This housing joins the upper arm of a bench robot to its rolling forearm, and swings through 260° in a fork that it must clear by 1 mm. The fork's round seats, 52.5 mm in radius about the elbow axis, lie 42.5 mm from the mid-plane, or 42.2 mm on the reducer's side; outside them the cheeks stand at 44.5 mm, and at 46.5 mm where the folded neck comes between them. Measured from the elbow axis and mid-plane, one side takes a reducer (flange Ø80 × 7, body Ø62) whose Ø52 output ends 16.5 mm short of the mid-plane, with six M5 threads on 27 mm; the other takes a bearing plate with an 88 mm spigot, seated at 37.5 mm. The roll axis runs forward, 25 mm above the elbow axis, with a reducer (body Ø54, flange Ø74, eight screws on 64 mm) seated 76 mm ahead, a bearing of 78 mm outside diameter and 10 mm width, and a round Ø88 seam at 104 mm; a 40 mm square servo, 52 mm long, and its belt also go inside. Peak torques are 54 N m at the elbow and 23 N m in roll, the surroundings are IP54, and 300 are needed a year.

Two crossing axes, a closed shell and room for a drive make this a casting. At 300 a year I choose A356, sand cast round one core, then milled from three sides and powder coated.

- **Shell:** the walls are 4.5 mm, and 5 mm at the flat sides. The sides are flat at 37.5 mm and dish outward only beyond 56 mm radius, so the body clears the fork and still grows to the 88 mm seam.
- **Belt side:** a round boss stands out to 41 mm, which leaves a gap of 1.2 mm.
- **Output web:** it is 5.5 mm thick, with countersunk screw holes and a 2.5 mm deep pilot round the output. Peak torque asks 54 / (6 × 0.0135) = 667 N of each M5, carried by friction.
- **Side opening:** the 88 mm bore for the plate's spigot is also the way in for servo and belt.
- **Roll axis:** the reducer sits on an 8 mm deck. The bearing seat is bored 0.03 mm over size, so the outer ring slides out with the shaft.

The model, in FreeCAD:

```python
"""Elbow housing."""

import math
import FreeCAD as App
import Part
from FreeCAD import Vector

DRIVE, IDLE = -1, 1
SIDES = (DRIVE, IDLE)
ELBOW_OFFSET = 25
WALL = 4.5
DRAFT = 1.2
BODY_DRAFT = 1.8  # on the sculpted housings
GAP = 1.5  # between links that turn on each other
LEAD_IN = 0.5
UPPER = dict(seat=42.5, seat_r=52.5)
ROLL_SEAM, ROLL_D = 104, 88
ELBOW_HALF = 37.5
ELBOW_ROWS = (
    (-ROLL_SEAM, -19, 69, 44, 2),
    (-90, -19.5, 69.5, 44, 2.05),
    (-76, -23, 70, 44, 2.4),
    (-62, -34, 69.5, 44, 3.2),
    (-44, -50, 67.5, 44, 4.4),
    (-24, -60, 62.5, 44, 5.6),
    (55, -61, 56, 44, 6),
)
ELBOW_BACK = 56
ELBOW_DISH = (56, 88, 44.5)  # the sides are flat to the first radius and rise to the third value at the second
PITCH = {3: 0.5, 4: 0.7, 5: 0.8, 6: 1}
CLEAR = {3: 3.4, 4: 4.5, 5: 5.5, 6: 6.6}
SUNK_HEAD = 2.24  # ISO 10642, in thread diameters
PLAY = 0.04  # comes off every pilot
SLIDING = 0.03
END_FLOAT = 0.3
TICK_W, TICK_L, TICK_DEEP = 1.5, 6, 0.7  # zero marks; the one on this housing is for the roll axis
BEARINGS = {"6812": (60, 78, 10)}  # bore, outside, width
HOLLOW_14 = dict(d=74, pcd=64, n=8, body=54)
OUTPUT_PILOT = 2.5
CLOCK_HOLE = 3.02
CLOCK_INSET = 5
CUP_17 = dict(d=80, flange=7, body=62, length=26, out_d=52, out_pcd=27, out_n=6, out_m=5)
ELBOW_SEAL = dict(d=97)
J3 = dict(link=UPPER, unit=CUP_17, web=-11, post=(16, 0), seals={DRIVE: ELBOW_SEAL})
SEAL_W = 2.5
SEAL_DEEP = 2
ROLL_SEAT_X, ROLL_DECK = -76, 8
ROLL_BRACKET = dict(screws=((-7.5, 0), (7.5, 0)), cam=(0, 4), guides=((-18, 1), (-10, 17)))  # both screws and the cam lie in line with the bore of the trunnion
CAM_SCREW = dict(m=4)
GAUGE_AT, GAUGE_D = (-42, -6), 5  # with J3 at 0, a hole in the cheek and one in the elbow line up on the middle of the belt's span
ELBOW_SIDE, ELBOW_OPENING, SIDE_PLATE_PCD, ELBOW_TIE = 5, 88, 96, (14, 25)


def rise(angle):
    return math.tan(math.radians(angle))


def polar(r, angle, centre=(0, 0)):
    return centre[0] + r * math.cos(math.radians(angle)), centre[1] + r * math.sin(math.radians(angle))


def circle_of(d, count, start=0, centre=(0, 0)):
    return [polar(d / 2, start + 360 * k / count, centre) for k in range(count)]


def running(steps):
    """The sums of the steps so far, from 0."""
    sums = [0]
    for step in steps:
        sums.append(sums[-1] + step)
    return sums


def eased(rows, keys):
    """Rows between the given ones, by their first value, on curves that never overshoot."""
    steps = [b[0] - a[0] for a, b in zip(rows, rows[1:])]
    rates = [[(v - u) / h for u, v in zip(a, b)] for a, b, h in zip(rows, rows[1:], steps)]
    slopes = [rates[0]]
    for a, b in zip(rates, rates[1:]):
        slopes.append([2 * p * q / (p + q) if p * q > 0 else 0 for p, q in zip(a, b)])
    slopes.append(rates[-1])
    out = []
    for key in keys:
        k = min(max(sum(r[0] <= key for r in rows) - 1, 0), len(steps) - 1)
        t, h = (key - rows[k][0]) / steps[k], steps[k]
        out.append([
            (1 + 2 * t) * (1 - t) ** 2 * a + t * (1 - t) ** 2 * h * p + t * t * (3 - 2 * t) * b + t * t * (t - 1) * h * q
            for a, b, p, q in zip(rows[k], rows[k + 1], slopes[k], slopes[k + 1])
        ])
    return out


def spline(points, start, end):
    """A cubic spline through points at parameters 0, 1, 2..., with the given derivatives at its ends."""
    count = len(points)
    first, last = points[0] + start * (1 / 3), points[-1] - end * (1 / 3)
    poles = [p * 12 for p in points[1:-1]]
    poles[0] = poles[0] - first * 3
    poles[-1] = poles[-1] - last * 3
    diagonal = [7] + [8] * (count - 4) + [7]
    for k in range(1, count - 2):
        f = 2 / diagonal[k - 1]
        diagonal[k] -= 2 * f
        poles[k] = poles[k] - poles[k - 1] * f
    poles[-1] = poles[-1] * (1 / diagonal[-1])
    for k in reversed(range(count - 3)):
        poles[k] = (poles[k] - poles[k + 1] * 2) * (1 / diagonal[k])
    curve = Part.BSplineCurve()
    curve.buildFromPolesMultsKnots(
        [points[0], first, *poles, last, points[-1]],
        [4] + [1] * (count - 2) + [4],
        [float(k) for k in range(count)],
        False,
        3,
    )
    return curve.toShape()


def section(x, bottom, top, half, n, rake):
    """Half of a link's outline across x. n: 2 an ellipse, 6 nearly square; rake: how much of the draft leans it along x."""
    z, high = (bottom + top) / 2, (top - bottom) / 2
    lean = rise(BODY_DRAFT) * half * min(n - 2, 1) * (1 - rake ** 2)
    across, up = Vector(-rake * rise(BODY_DRAFT), 1, 0).normalize(), Vector(0, 0, 1)
    turns = [k * math.pi / 400 for k in range(401)]
    out = [math.sin(t) ** (2 / n) if 0 < k < 400 else 0 for k, t in enumerate(turns)]
    fine = [
        Vector(x, 0, 0) + across * (half * r) + up * (z + (high - lean * r) * math.copysign(abs(math.cos(t)) ** (2 / n), math.cos(t)))
        for t, r in zip(turns, out)
    ]
    run = running((b - a).Length for a, b in zip(fine, fine[1:]))
    points = [fine[0]]
    for k in range(1, 12):
        s = run[-1] * k / 12
        i = sum(r <= s for r in run) - 1
        points.append(fine[i] + (fine[i + 1] - fine[i]) * ((s - run[i]) / (run[i + 1] - run[i])))
    points.append(fine[-1])
    start, end = [(across * (way * half) - up * lean).normalize() * (run[-1] / 12) for way in (1, -1)]
    return Part.Wire([spline(points, start, end), Part.makeLine(fine[-1], fine[0])])


def body(rows, back, wall=0):
    """A smooth solid through rows, or with wall the room in it. back: radius of the barrel that closes the last row."""
    near = [(rows[max(k - 1, 0)], rows[min(k + 1, len(rows) - 1)]) for k in range(len(rows))]
    rows = [
        (r[0], *(r[i] + way * wall * math.hypot(1, (b[i] - a[i]) / (b[0] - a[0])) for i, way in ((1, 1), (2, -1), (3, -1))), r[4], 0)
        for r, (a, b) in zip(rows, near)
    ]
    x, bottom, top, half, n, _ = rows.pop()
    z, high = (bottom + top) / 2, (top - bottom) / 2
    for f in (1, 0.99, 0.97, 0.93, 0.87, 0.8, 0.7, 0.6, 0.5, 0.4, 0.3, 0.2, 0.12):
        rake = math.sqrt(1 - f * f)
        rows.append((x - back + (back - wall) * rake, z - high * f, z + high * f, half * (1 - 0.3 * (1 - f) ** 4), n, rake))
    run = running(math.hypot(b[0] - a[0], max(abs(v - u) for u, v in zip(a[1:4], b[1:4]))) for a, b in zip(rows, rows[1:]))
    sections = eased([(s, *r) for s, r in zip(run, rows)], [run[-1] * k / 23 for k in range(24)])
    side = Part.makeLoft([section(*r[1:]) for r in sections], True, False, False, 8)
    return side.multiFuse([side.mirror(Vector(0, 0, 0), Vector(0, 1, 0))], 1e-4).removeSplitter()


def turned(*profile):
    """A solid of revolution about z from (radius, z) corners."""
    corners = [Vector(r, 0, z) for r, z in profile]
    return Part.Face(Part.makePolygon(corners + corners[:1])).revolve(Vector(0, 0, 0), Vector(0, 0, 1), 360)


def placed(shape, spots):
    return [shape.transformed(spot.toMatrix()) for spot in spots]


def face_x(way, x, points=((0, 0),)):
    return [App.Placement(Vector(x, y, z), App.Rotation(Vector(0, 0, 1), Vector(way, 0, 0))) for y, z in points]


def face_y(way, y, points=((0, 0),)):
    return [App.Placement(Vector(x, y, z), App.Rotation(Vector(0, 0, 1), Vector(0, way, 0))) for x, z in points]


def dish(half, flat, edge, high, side):
    """What is taken off a housing's side so that it turns between the cheeks of a fork."""
    slope = (high - half) / (edge - flat)
    profile = [(0, half), (flat, half), (edge + 10, high + 10 * slope), (edge + 10, high + 20), (0, high + 20)]
    return placed(turned(*profile), face_y(side, 0))[0]


def pin_y(x, z, d, y0, y1):
    """A cylinder across a link."""
    return Part.makeCylinder(d / 2, y1 - y0, Vector(x, y0, z), Vector(0, 1, 0))


def elbow_skin():
    return body(ELBOW_ROWS, ELBOW_BACK).cut([dish(ELBOW_HALF, *ELBOW_DISH, s) for s in SIDES])


def bore(spots, d, depth, fit=False):
    """A milled round; a fit has a lead-in."""
    mouth = [(d / 2 + LEAD_IN, 0), (d / 2, -LEAD_IN)] if fit else [(d / 2, 0)]
    return placed(turned((0, 0), *mouth, (d / 2, -depth), (0, -depth)), spots)


def drilled(spots, d, depth, sink=0):
    """A through hole; sink: the diameter of its countersink."""
    mouth = [(sink / 2, 0), (d / 2, (d - sink) / 2)] if sink else [(d / 2, 0)]
    return placed(turned((0, 0), *mouth, (d / 2, -depth), (0, -depth)), spots)


def tapped(spots, m, depth, through=False):
    """A thread; a blind one ends in a flat-bottomed core hole."""
    core, floor = m - PITCH[m], depth + (0 if through else 1.6 * PITCH[m])
    below = [] if through else [(core / 2, -depth), (core / 2, -floor)]
    return placed(turned((0, 0), (m / 2, 0), (m / 2, -depth), *below, (0, -floor)), spots)


def clock_spot(unit):
    """The dowel's place on a reducer's output, between two of its screws."""
    return [(unit["out_d"] / 2 - CLOCK_INSET, 0)]


def drum_cuts(j):
    """The reducer's pocket in the link that turns in a fork."""
    unit, web, seat = j["unit"], j["web"], j["link"]["seat"]
    side, out = GAP - seat, unit["length"] - seat
    step = unit["flange"] + 1 - seat
    return {
        "room for the reducer flange": bore(face_y(DRIVE, side), unit["d"] + 1.5, step - side),
        "room for the reducer body": bore(face_y(DRIVE, step), unit["body"] + 2, out - OUTPUT_PILOT - step),
        "output pilot": bore(face_y(DRIVE, out - OUTPUT_PILOT), unit["out_d"] + PLAY, OUTPUT_PILOT, fit=True),
        "dowel hole": drilled(face_y(DRIVE, out, clock_spot(unit)), CLOCK_HOLE, web - out),
        "output screw holes": drilled(face_y(IDLE, web, circle_of(unit["out_pcd"], unit["out_n"], 180 / unit["out_n"])), CLEAR[unit["out_m"]], web - out, sink=SUNK_HEAD * unit["out_m"]),
        "tie post thread": tapped(face_y(IDLE, web, [j["post"]]), 3, web - out, through=True),
    }


def fork_groove(j, side):
    """On the side of the link that turns in a fork."""
    d = j["seals"][side]["d"]
    groove = turned((d / 2, 0), (d / 2, -SEAL_DEEP), (d / 2 - SEAL_W, -SEAL_DEEP), (d / 2 - SEAL_W, 0))
    return placed(groove, face_y(side, side * (j["link"]["seat"] - GAP)))[0]


def zero_mark():
    """The zero mark, open at the roll seam."""
    x0, x1 = -ROLL_SEAM - 2, -ROLL_SEAM + TICK_L
    y, z, r = TICK_DEEP - ROLL_D / 2, ELBOW_OFFSET, TICK_W / 2
    a, b, c, d = Vector(x0, y, z - r), Vector(x1, y, z - r), Vector(x1, y, z + r), Vector(x0, y, z + r)
    outline = Part.Wire([
        Part.makeLine(a, b),
        Part.Arc(b, Vector(x1 + r, y, z), c).toShape(),
        Part.makeLine(c, d),
        Part.makeLine(d, a),
    ])
    return Part.Face(outline).extrude(Vector(0, -3, 0))


ROLL_AXIS = (0, ELBOW_OFFSET)
ROLL_BEARING = BEARINGS["6812"]
ROLL_SEAT_DEEP = ROLL_BEARING[2] + END_FLOAT
ELBOW_WEB = J3["web"] + UPPER["seat"] - CUP_17["length"]
ELBOW_CUTS = {
    "side opening": bore(face_y(IDLE, ELBOW_HALF), ELBOW_OPENING, ELBOW_SIDE, fit=True),
    "side plate threads": tapped(face_y(IDLE, ELBOW_HALF, circle_of(SIDE_PLATE_PCD, 6, 30)), 3, 6.2),
    "bracket and tie mount threads": tapped(face_y(IDLE, J3["web"], [*ROLL_BRACKET["screws"], *ROLL_BRACKET["guides"], ELBOW_TIE]), 3, ELBOW_WEB + OUTPUT_PILOT, through=True),
    "cam thread": tapped(face_y(IDLE, J3["web"], [ROLL_BRACKET["cam"]]), CAM_SCREW["m"], ELBOW_WEB, through=True),
    "roll bearing seat": bore(face_x(-1, -ROLL_SEAM, [ROLL_AXIS]), ROLL_BEARING[1] + SLIDING, ROLL_SEAT_DEEP, fit=True),  # the outer ring slides, and comes out with the roll shaft
    "room for the roll reducer": bore(face_x(-1, ROLL_SEAT_DEEP - ROLL_SEAM, [ROLL_AXIS]), HOLLOW_14["d"] + 1, ROLL_SEAM + ROLL_SEAT_X - ROLL_SEAT_DEEP),
    "roll reducer seat": bore(face_x(-1, ROLL_SEAT_X, [ROLL_AXIS]), HOLLOW_14["body"] + PLAY, ROLL_DECK, fit=True),
    "roll reducer threads": tapped(face_x(-1, ROLL_SEAT_X, circle_of(HOLLOW_14["pcd"], HOLLOW_14["n"], 22.5, ROLL_AXIS)), 3, 5.8),
    **drum_cuts(J3),
    "way for the belt gauge": bore(face_y(DRIVE, GAP - UPPER["seat"], [GAUGE_AT]), GAUGE_D, 11),
}


def elbow_room():
    x, y = ROLL_SEAT_X + ROLL_DECK, ELBOW_HALF - ELBOW_SIDE
    room = body(ELBOW_ROWS, ELBOW_BACK, WALL)
    room = room.common(Part.makeBox(100 - x, 2 * y, 200, Vector(x, -y, -100)))
    room = room.cut(pin_y(0, 0, CUP_17["body"] + 10, -60, J3["web"]))
    for at, d in (((0, 0), CUP_17["d"]), (GAUGE_AT, GAUGE_D)):
        room = room.cut(pin_y(*at, d + 10, -60, CUP_17["flange"] + 5 - UPPER["seat"]))
    return room.removeSplitter()


def elbow_bosses():
    """The seat for the side plate, and its match on the belt side."""
    r = UPPER["seat_r"] - 0.2
    boss = turned((0, 0), (r, 0), (r + 18 * rise(DRAFT), -18), (0, -18))
    return placed(boss, face_y(DRIVE, GAP - UPPER["seat"]) + face_y(IDLE, ELBOW_HALF))


part = elbow_skin().multiFuse(elbow_bosses()).removeSplitter()
part = part.cut(elbow_room()).cut(fork_groove(J3, DRIVE))
for cut in ELBOW_CUTS.values():
    part = part.cut(cut)
part = part.cut(zero_mark())

result = part.removeSplitter()
Part.show(result)
```
